- Hollow shaft that carries swivel torque through the first bend of a robot wrist.
- Datum: z on the roll axis, from its crossing with the swivel axis.
- Driven bevel gear: 32 straight teeth, module 3, 20°, face 9.5; 110° between the axes, each taken from the crossing toward its gear; ratio 1:1.
- Outer bearings: 80 x 100 x 10 at z = 74 to 84 and z = 149 to 159. A 0.5 mm shim, 86 mm across, sets the mesh at z = 73.5.
- Ring gear: 80 mm bore, slides on from z = 167 to 159; six 3 mm pins on a 75 mm circle drive it.
- Inside turns a 60 mm tube, on a 60 x 75 x 7 bearing at z = 36 to 43.
- The toothed end enters through a 103 mm bore.
- 190 N m at peak; greased. 400 a year.

The inner tube and the outer bearings leave only a thin ring for this shaft, so gear and tube are one piece. It is turned from hollow 42CrMo4 bar. The bevel teeth are milled with a ball cutter and hardened, and the seats ground.

With 32 teeth on a 55° cone the head is 99.4 mm across, and passes the 103 mm bore. Behind it an 86 mm shoulder takes the shim.

The tube's bore is 70 mm, 5 mm clear of the inner tube all round, and opens to 75 mm in the head for the inner bearing. Between its two 80 mm journals the outside is 0.5 mm smaller, so the first bearing slides along easily.

The end wall is 5 mm thick, and the 3 mm pins stand in its middle. Each takes 190/(6 x 0.0375) = 840 N, or about 120 MPa in shear.

The model, in build123d:

```python
"""Outer bevel tube."""

import math
from collections import namedtuple
from types import SimpleNamespace as Sizes
from build123d import *

WRIST_BEND = 70
PLAY = 0.04
TIGHT = 0.02
SHIM = 0.5
CONE = Sizes(nose=62, front=71, back=207, flange=12, small=91, large=120, screws=(8, 216, 6), nose_screws=(8, 163, 5), plugs=((135, -45), (135, 135)), dowels=112, extra_screws=56)
SPUR = Sizes(module=1.5, ring=96, pinion=18, shaft_gear=28, motor_gear=30, gearbox=8, spread=25, first=141, step=22, width=14, motor_ways=(124, 171, 206), backlash=0.05)
BEVEL = Sizes(module=3, cone=90 - WRIST_BEND / 2, outer=32, inner=24, face=9.5, backlash=0.015)
ROLLER4, ROLLER5, ROLLER6 = (130, 146, 8), (90, 106, 8), (70, 86, 8)  # slim crossed roller bearings
THIN80 = (80, 100, 10)
THIN60 = (60, 75, 7)
THIN_AT = 36  # where the inner bevel gears bear


def sin(degrees):
    return math.sin(math.radians(degrees))


def cos(degrees):
    return math.cos(math.radians(degrees))


def tan(degrees):
    return math.tan(math.radians(degrees))


def polar(radius, degrees):
    return radius * cos(degrees), radius * sin(degrees)


UP = (0, 0, 1)
Cut = namedtuple("Cut", "kind mouths out d depth lead above pitch point", defaults=(0, 0, 0, 140))


def reamed(mouths, out, d, depth):
    return Cut("reamed", mouths, out, d, depth)


def circle_of(pattern, z, start=None, centre=(0, 0)):
    """The points of a bolt circle (count, diameter, thread), the first at half a step unless start says otherwise."""
    count, d = pattern[:2]
    first = 180 / count if start is None else start
    return [(centre[0] + d / 2 * cos(first + 360 * k / count), centre[1] + d / 2 * sin(first + 360 * k / count), z) for k in range(count)]


def facing(mouth, out):
    return Plane(mouth, z_dir=out).location


def chamfered(profile):
    """A closed (r, z) profile in which a third number chamfers that corner."""
    points = []
    for k, corner in enumerate(profile):
        if len(corner) == 2:
            points.append(corner)
            continue
        for other in (profile[k - 1], profile[(k + 1) % len(profile)]):
            share = corner[2] / math.dist(corner[:2], other[:2])
            points.append((corner[0] + (other[0] - corner[0]) * share, corner[1] + (other[1] - corner[1]) * share))
    return points


def outline(*corners):
    """A polygon in which a third number rounds that corner."""
    area = sum(a[0] * b[1] - b[0] * a[1] for a, b in zip(corners, corners[1:] + corners[:1]))
    with BuildSketch() as sketch:
        Polygon(*[c[:2] for c in (corners if area > 0 else corners[::-1])], align=None)
        for x, y, radius in (c for c in corners if len(c) == 3):
            fillet(sketch.vertices().sort_by_distance((x, y, 0))[0], radius)
    return sketch.sketch


def half_section(profile):
    return Plane.XZ * outline(*chamfered(profile))


def turned(profile):
    with BuildPart() as piece:
        revolve(half_section(profile), Axis.Z)
    return piece.part


def cut_profile(cut):
    r, top = cut.d / 2, cut.above
    mouth = [(r + cut.lead + top, top), (r, -cut.lead)] if cut.lead else [(r, top)]
    if cut.kind in ("spot", "recess", "seat"):
        return [(0, top), *mouth, (r, -cut.depth), (0, -cut.depth)]
    core, depth = r - cut.pitch / 2, cut.depth + (cut.kind == "reamed")
    tap_hole = [(core, -depth), (core, -depth - 2 * cut.pitch)] if cut.pitch else []
    return [(0, top), *mouth, (r, -depth), *tap_hole, (0, -depth - 2 * cut.pitch - core / tan(cut.point / 2))]


def machine(cuts):
    """Takes the holes and seats out of the part that is being built."""
    for cut in cuts.values():
        tool = turned(cut_profile(cut))
        with Locations(*[facing(p, cut.out) for p in cut.mouths]):
            add(tool, mode=Mode.SUBTRACT)


def half_tooth(radius, module, teeth, backlash):
    """Half the angle, in degrees, that a 20 degree involute tooth takes at that radius."""
    pitch = module * teeth / 2
    pressure = math.acos(min(1, pitch * cos(20) / radius))
    return math.degrees((math.pi * module / 2 - backlash) / (2 * pitch) + tan(20) - math.radians(20) - math.tan(pressure) + pressure)


def cone_distance(teeth):
    return BEVEL.module * teeth / 2 / sin(BEVEL.cone)


def on_cone(distance, height):
    """(r, z) of the point at that distance from a bevel gear's apex and that height above its pitch cone."""
    return distance * sin(BEVEL.cone) + height * cos(BEVEL.cone), distance * cos(BEVEL.cone) - height * sin(BEVEL.cone)


def bevel_head(teeth, bore, neck):
    """A bevel gear's blank, from its bore over toe and heel to its neck."""
    heel = cone_distance(teeth)
    toe = heel - BEVEL.face
    down_to = lambda distance, d: on_cone(distance, (d / 2 - distance * sin(BEVEL.cone)) / cos(BEVEL.cone))
    return [down_to(toe, bore), on_cone(toe, BEVEL.module * toe / heel), on_cone(heel, BEVEL.module), down_to(heel, neck)]


def bevel_gap(teeth):
    """One flank of a gap at the heel, as three (across, height) points from the top down, and the height of its round root."""
    virtual = teeth / cos(BEVEL.cone)
    pitch = BEVEL.module * virtual / 2
    flank = []
    for radius in (pitch + 1.2 * BEVEL.module, pitch, pitch - BEVEL.module):
        along, wide = polar(radius, 180 / virtual - half_tooth(radius, BEVEL.module, virtual, BEVEL.backlash))
        flank.append((wide, along - pitch))
    return flank, flank[2][1] - 0.8 * flank[2][0]


def cut_bevel_teeth(teeth):
    """Straight bevel teeth, with a gap on +x."""
    heel = cone_distance(teeth)
    flank, root = bevel_gap(teeth)
    sections = []
    for share in ((heel - BEVEL.face - 3) / heel, (heel + 9) / heel):
        at = lambda wide, high: Vector(on_cone(heel, high)[0], wide, on_cone(heel, high)[1]) * share
        left, right = [at(w, h) for w, h in flank], [at(-w, h) for w, h in flank]
        sections.append(Wire([Edge.make_three_point_arc(*left), Edge.make_three_point_arc(left[2], at(0, root), right[2]),
                              Edge.make_three_point_arc(*right[::-1]), Edge.make_line(right[0], left[0])]))
    with PolarLocations(0, teeth):
        add(Solid.make_loft(sections, True), mode=Mode.SUBTRACT)


HUB_FRONT = CONE.front + 3
RINGS = [(z, z + SPUR.width) for z in (SPUR.first + 4 + k * SPUR.step for k in range(3))]  # where the teeth of axes 4, 5 and 6 lie
OUTER_END = RINGS[1][0]
OUTER_PINS = (6, 75)
PIN = Sizes(d=3, length=12, hole=6.5)
R60, R70, R80, R90, R130 = ((bearing[0] + TIGHT / 2) / 2 for bearing in (THIN60, ROLLER6, THIN80, ROLLER5, ROLLER4))  # journals, k5
R75, R100 = ((bearing[1] + PLAY / 2) / 2 for bearing in (THIN60, THIN80))  # seats, H7: only the inner rings are tight, so that none is pressed through its balls


def relief(bearing, z0, z1, second=None):
    """The stretch between two journals, over which the first bearing slides freely."""
    journal, waist = (bearing[0] + TIGHT / 2) / 2, bearing[0] / 2 - 0.25
    return [(journal, z0), (waist, z0), (waist, z1), (second or journal, z1)]


OUTER_TUBE = [*bevel_head(BEVEL.outer, 2 * R75, 86), (43, HUB_FRONT - SHIM), (R80, HUB_FRONT - SHIM), *relief(THIN80, HUB_FRONT + THIN80[2] + 1, RINGS[0][1] - THIN80[2] - 1),
              (R80, OUTER_END, 0.3), (35, OUTER_END), (35, THIN_AT + THIN60[2]), (R75, THIN_AT + THIN60[2])]


def pin_holes(pattern, z, out):
    """The pins are tight in the tubes, whose holes open upward, and slide in the gears."""
    return {"drive pin holes": reamed(circle_of(pattern, z), out, PIN.d + (0 if out == UP else PLAY / 2), PIN.hole)}


profile = OUTER_TUBE
teeth = BEVEL.outer
cuts = pin_holes(OUTER_PINS, OUTER_END, UP)

with BuildPart() as gear:
    revolve(half_section(profile), Axis.Z)
    cut_bevel_teeth(teeth)
    machine(cuts)

result = gear.part
```
